Peak loads first: 30 N m; 1,268 N across the shaft, 15.25 ahead of the datum; 870 N along it.
- The shaft takes torque from a thin toothed cup and drives the machine.
- Datum: the gearhead's mounting face, z = 0, z toward the motor.
- Machine: Ø16 h6, tip at z = -27, key DIN 6885 A 5 x 5 x 20 that must stay in.
- Seal: lips for Ø17 between z = -1.5 and 3.5. Water splashes the end ahead of it.
- Bearing: bore 17, from z = 6 to 23.5, pushed on from the tip; inner ring Ø23.3. The shaft must be held both ways.
- Cup: boss Ø26.5 with bore 12.5, seated at z = 32. Six M4 screws on a 19.5 circle from 0°; three tight 3 mm dowels on it from 90°. A spigot Ø12.48 enters 2.5 deep.
- 500 a year.

Splash and a running seal call for stainless steel; 420 bar comes heat-treated to the strength needed. The shaft is turned, drilled and keyseated; shaft end, seal track and journal are ground.

- The seal track is 16.98, so the bearing passes over it without scoring it. The journal is 17.015 and grips.
- A 21.5 mm collar stops the bearing at z = 23.5, and a circlip with a shim holds its other side. The groove leaves 16.2 mm, where bending is 1,268 x 20.9 / 417 = 64 N/mm².
- A 12 mm hollow from the cup end saves mass. Its drill point ends near z = 9, behind the groove, so the shaft is solid at the groove.
- The keyseat is 4.97 wide, which keeps the key in, and open at the tip.
- The end flange is 7.5 thick for the M4 threads and dowels. The dowel holes hold a true position of 0.02 mm, so that the cup presses on with little strain.

CAD program (CadQuery, mm):

```python
"""Output shaft. z = 0 is its tip, 27 ahead of the gearhead's mounting face; z points toward the motor."""

from math import cos, radians, sin, tan
import cadquery as cq

EDGE = 0.3
LEAD_IN = 0.5  # chamfer on what is pushed together
ROOT_R = 0.5  # turned inside corners
SLIP = 0.02  # clearance of an H7/g6 pilot, off the inner piece
PRESS = 0.01  # interference of a 3 mm dowel in its seat
JOURNAL_PRESS = 0.015  # interference of the output bearing's m5 journal; steel on steel, so it holds at any temperature
UNDERCUT_W, UNDERCUT = 1, 0.4  # run-out for the grinding wheel at a shoulder: width, and what it takes off the diameter
DRILL_POINT = 140
THREADS = {3: (0.5, 2.5), 4: (0.7, 3.3), 5: (0.8, 4.2), 8: (1.25, 6.8)}  # size: pitch, tap drill
DOWEL_D = 2
DOWEL_SEAT = 4.5
PIN_D = 3
REAMED = {DOWEL_D: DOWEL_D, PIN_D: PIN_D - PRESS}  # size: seat; this shaft has only the 3 mm dowels, whose seats are reamed under size
REAMING = 0.2  # a dowel's hole is drilled so much smaller and runs on under the reamed seat; the step stops the dowel
FLANGE_T = 8.5
BARREL_L = 38
FRONT_BAND_L = 15
HOUSING_L = BARREL_L + FRONT_BAND_L
OUTPUT_BEARING_BORE, OUTPUT_BEARING_W = 17, 17.5  # 3203 C2; the journal alone takes up its play, and the outer ring's press fit in the housing adds preload
BEARING_IN_FLANGE = 2.5  # how far the bearing reaches into the gearhead's front flange, which is FLANGE_T thick; the shaft's own is SHAFT_FLANGE_T
OUTPUT_CLIP_GROOVE_D, OUTPUT_CLIP_T = 16.2, 1  # DIN 471 17 x 1
CLIP_PLAY = 0.1
SHIM_T = 0.5
CUP_L = 31.5
BOSS_D = 26.5
BOSS_BORE = 12.5
CUP_SCREW = 4
CUP_TAP_DEPTH = 5.2
CUP_CIRCLE = 19.5
CUP_SCREWS = (CUP_CIRCLE, 6, 0)  # circle, count, first angle
CUP_DOWELS = (CUP_CIRCLE, 3, 90)  # tight in both shaft and boss; they bear the peak torque without the screws' friction
RING_W = 6.5
RING_IN_HOUSING = 4.5
SHAFT_D, SHAFT_OUT, SHAFT_END_L, SHAFT_STEP_L = 16, 27, 23.5, 1
KEY, KEY_L, KEYSEAT, KEY_SETBACK = 5, 20, 3, 0.4
KEYSEAT_W = KEY - 0.03  # P9, so that the key stays in
SEAL_TRACK_D = OUTPUT_BEARING_BORE - SLIP  # the bearing passes over it without scoring it
SHAFT_COLLAR_D, SHAFT_FLANGE_T = 21.5, 7.5
SHAFT_HOLLOW_D, SHAFT_HOLLOW_L, SHAFT_PILOT_L = 12, 21, 4  # it ends inside the bearing, so the shaft is solid at the circlip's groove
AT_OUTPUT_BEARING = FLANGE_T - BEARING_IN_FLANGE
AT_SEAM = FLANGE_T + HOUSING_L
AT_RING = AT_SEAM - RING_IN_HOUSING
AT_CUP = AT_RING + RING_W - CUP_L
SHAFT_L = SHAFT_OUT + AT_CUP
SHAFT_SHOULDER = SHAFT_OUT + AT_OUTPUT_BEARING + OUTPUT_BEARING_W  # from the shaft's tip
SHAFT_GROOVE = SHAFT_OUT + AT_OUTPUT_BEARING - SHIM_T - OUTPUT_CLIP_T


def polar(radius, angle):
    return radius * cos(radians(angle)), radius * sin(radians(angle))


def circle_of(pattern):
    """The centres of a pattern of holes."""
    circle, count, first = pattern
    return [polar(circle / 2, first + 360 * k / count) for k in range(count)]


def turned(*corners):
    """A turned solid, from half of its section. A corner is (diameter, z)."""
    points = [(d / 2, z) for d, z in corners]
    return cq.Workplane("XZ").polyline(points).close().revolve(360, (0, 0, 0), (0, 1, 0))


def rim(d, z):
    """Picks the round edge of diameter d at height z."""
    return lambda e: e.geomType() == "CIRCLE" and abs(e.radius() - d / 2) < 1e-4 and abs(e.Center().z - z) < 1e-4


def point_length(d):
    return d / 2 / tan(radians(DRILL_POINT / 2))


def dowel_seat(d, drill_depth=DOWEL_SEAT + LEAD_IN):
    seat, drill = REAMED[d], d - REAMING
    return turned(
        (0, 0), (d + 2 * EDGE, 0), (seat, -EDGE), (seat, -DOWEL_SEAT),
        (drill, -DOWEL_SEAT), (drill, -drill_depth), (0, -drill_depth - point_length(drill)))


def tap_drill_depth(size, depth):
    return depth + 2 * THREADS[size][0]


def tapped(size, depth):
    """A blind thread down from z = 0, and the tap drill's hole beyond it."""
    core, floor = THREADS[size][1], tap_drill_depth(size, depth)
    return turned((0, 0), (size, 0), (size, -depth), (core, -depth), (core, -floor), (0, -floor - point_length(core)))


def keyseat(width, length, floor):
    """A keyseat that is open at the shaft's tip, z = 0."""
    return cq.Workplane("ZX").workplane(offset=floor).slot2D(2 * length, width).extrude(KEY)


journal = OUTPUT_BEARING_BORE + JOURNAL_PRESS
undercut = OUTPUT_BEARING_BORE - UNDERCUT
groove_end = SHAFT_GROOVE + OUTPUT_CLIP_T + CLIP_PLAY
flange, pilot, hollow = SHAFT_L - SHAFT_FLANGE_T, SHAFT_L - SHAFT_PILOT_L, SHAFT_L - SHAFT_HOLLOW_L

shaft = (
    turned(
        (0, 0), (SHAFT_D, 0), (SHAFT_D, SHAFT_END_L), (SEAL_TRACK_D, SHAFT_END_L + SHAFT_STEP_L),
        (SEAL_TRACK_D, SHAFT_GROOVE), (OUTPUT_CLIP_GROOVE_D, SHAFT_GROOVE),
        (OUTPUT_CLIP_GROOVE_D, groove_end), (journal, groove_end),
        (journal, SHAFT_SHOULDER - UNDERCUT_W), (undercut, SHAFT_SHOULDER - UNDERCUT_W),
        (undercut, SHAFT_SHOULDER), (SHAFT_COLLAR_D, SHAFT_SHOULDER), (SHAFT_COLLAR_D, flange),
        (BOSS_D, flange), (BOSS_D, SHAFT_L),
        (BOSS_BORE, SHAFT_L), (BOSS_BORE, pilot), (SHAFT_HOLLOW_D, pilot - LEAD_IN),
        (SHAFT_HOLLOW_D, hollow), (0, hollow - point_length(SHAFT_HOLLOW_D)))
    .edges("<Z or >Z").chamfer(EDGE)
    .edges().filter(rim(BOSS_D, flange)).chamfer(EDGE)
    .edges().filter(rim(SHAFT_COLLAR_D, flange)).fillet(ROOT_R)
    .cut(keyseat(KEYSEAT_W, KEY_SETBACK + KEY_L, SHAFT_D / 2 - KEYSEAT))
)
for x, y in circle_of(CUP_SCREWS):
    shaft = shaft.cut(tapped(CUP_SCREW, CUP_TAP_DEPTH).translate((x, y, SHAFT_L)))
for x, y in circle_of(CUP_DOWELS):
    shaft = shaft.cut(dowel_seat(PIN_D).translate((x, y, SHAFT_L)))

result = shaft
```
